- Returns a rocking roller in a lint brush to its rest stop and holds it there.
- Datum: roller axis, and the outer face of the bearing wall; mm.
- Roller end: arbor 6.4 across, from 0.8 to 5.1 beyond the wall. A slot 1 wide and 5 deep runs across the axis and is open at the outer end; it cuts on past the arbor into the shaft, to 0.1 from the wall.
- Housing: a fixed rib 1.2 wide, 7.25 beside the axis, its face 4.25 behind the axis.
- Axial room: about 5.
- Torque at rest: above 4.4 N mm, the drag of the cloths.
- Torque after 160° of swing: at most 15 N mm, since light rubbing must turn the roller.
- Life: 15,000 swings, in room air with some damp.
- Rollers on both sides, one turned end for end; 400,000 springs a year.

Torque may only rise from 4.4 to 15 N mm over 160°, so the rate must be low, and there is only 5 mm of length to get it.

Stainless 301 spring wire of 0.5 mm, in 7.93 turns of 8 mm mean diameter, gives 0.051 N mm per degree. Wound up by 100° when fitted, it holds 5.1 N mm at rest and 13.2 N mm after the swing. The coil then bears about 1,130 MPa and the tight bend at the tang about 1,320 MPa, so the spring's life must be tested.

The program draws the spring as fitted. It must be coiled with 7.65 turns of 8.29 mm mean diameter, its tang 100° short of the drawn place; coiled as drawn, it would hold nothing at rest.

The swing winds the coil tighter. Its inside shrinks from 7.5 to 7.1 mm, which still clears the 6.4 mm arbor.

A straight 9.5 mm leg reaches past the rib. At the other end the wire turns in on a 1 mm radius, and a 5.6 mm tang crosses the axis in the slot. It pushes on from the end and needs no fastening. One hand of coil serves both sides.

The part in CadQuery (millimetres):

```python
"""Spring, drawn as fitted, with the roller at rest. From the leg's tip through the coil to the tang. The roller's inward swing winds it tighter.

The roller's axis is z. z = 0 is at the leg, 4.95 mm beyond the bearing wall, and z runs toward the wall; +x points behind the axis.
"""

from math import asin, cos, degrees, radians, sin
import cadquery as cq

WIRE_D = 0.5
COIL_R = 4
COIL_PITCH = 0.55
COIL_TURNS = 7.93
LEG_L, TANG_L, TANG_R = 9.5, 5.6, 1
TANG_BEND = 90 + degrees(asin(TANG_R / (COIL_R - TANG_R)))  # it turns the wire across the coil's axis


def bend_point(angle):
    """A point of the bend, with the coil's end on +x."""
    a = radians(angle)
    return COIL_R - TANG_R + TANG_R * cos(a), TANG_R * sin(a)


coil = cq.Wire.makeHelix(COIL_PITCH, COIL_TURNS * COIL_PITCH, COIL_R)
leg = cq.Edge.makeLine(cq.Vector(COIL_R, -LEG_L, 0), cq.Vector(COIL_R, 0, 0))

coil_end = radians(360 * COIL_TURNS)
tang = (
    cq.Workplane(
        cq.Plane(
            origin=(0, 0, COIL_TURNS * COIL_PITCH),
            xDir=(cos(coil_end), sin(coil_end), 0),
            normal=(0, 0, 1),
        )
    )
    .moveTo(COIL_R, 0)
    .threePointArc(bend_point(TANG_BEND / 2), bend_point(TANG_BEND))
    .polarLine(TANG_L, TANG_BEND + 90)
    .wire()
    .val()
)

wire = cq.Wire.assembleEdges([leg, *coil.Edges(), *tang.Edges()])

spring = (
    cq.Workplane("XZ", origin=(COIL_R, -LEG_L, 0))
    .circle(WIRE_D / 2)
    .sweep(wire, transition="transformed")
)

result = spring
```
